Two guard rails hang from the rising table support of a milling machine, and the lower end of each must stay enclosed so that it can't trap a finger. Taking the sump floor as datum, the rail's end moves between 20 and 322 mm above it; rail and screw heads fill 22 mm to either side of the enclosure's axis, 26.2 mm to the front and 18 mm to the back.

The enclosure stands on that floor and passes through a 60.4 mm square opening, with 4.2 mm corners, in a cast deck whose top is at 224 mm; a sideways M6 screw in the deck, at 214 mm, can press on it. A round housing, 90 mm to the side, widens from 104 to 122 mm in diameter between 340 and 349 mm up. Expect emulsion and a push of 200 N at the top; 50 are needed a year.

The square opening points to a stock box section, 60 x 60 x 2 mm in S235, sawn to length and painted. Its 56 mm inside leaves 1.8 mm in front of the screw heads and 6 mm at each side of the rail.

Length is the one size to settle. The rail's end rises to 322 mm and the neighbouring housing starts to widen at 340 mm, so I cut the tube to 335 mm. The rail then stays 13 mm inside at its highest.

A 200 N push acts 111 mm above the deck. With a section modulus of about 8,700 mm³ that is under 3 MPa, so the thin wall is enough. The tube needs no holes: the floor carries it, the deck guides it and the deck's screw clamps it.

The model, in CadQuery:

```python
"""Rail sheath. The sump floor, from which the brief measures, lies at z = 71; the tube's axis is at x = y = 0."""

import cadquery as cq

BASE_Z = 60
BASE_WALL = 11
SUMP_FLOOR = BASE_Z + BASE_WALL
SHEATH_SIZE = 60
SHEATH_WALL = 2
SHEATH_TOP = 406


def box_section(start, end, size, wall, r):
    bore = size - 2 * wall
    outer = cq.Workplane("XY", origin=(0, 0, start)).rect(size, size).extrude(end - start).edges("|Z").fillet(r)
    inner = cq.Workplane("XY", origin=(0, 0, start)).rect(bore, bore).extrude(end - start).edges("|Z").fillet(r - wall)
    return outer.cut(inner)


# box section 60 x 60 x 2, which stands on the sump's floor
result = box_section(SUMP_FLOOR, SHEATH_TOP, SHEATH_SIZE, SHEATH_WALL, 2 * SHEATH_WALL)
```
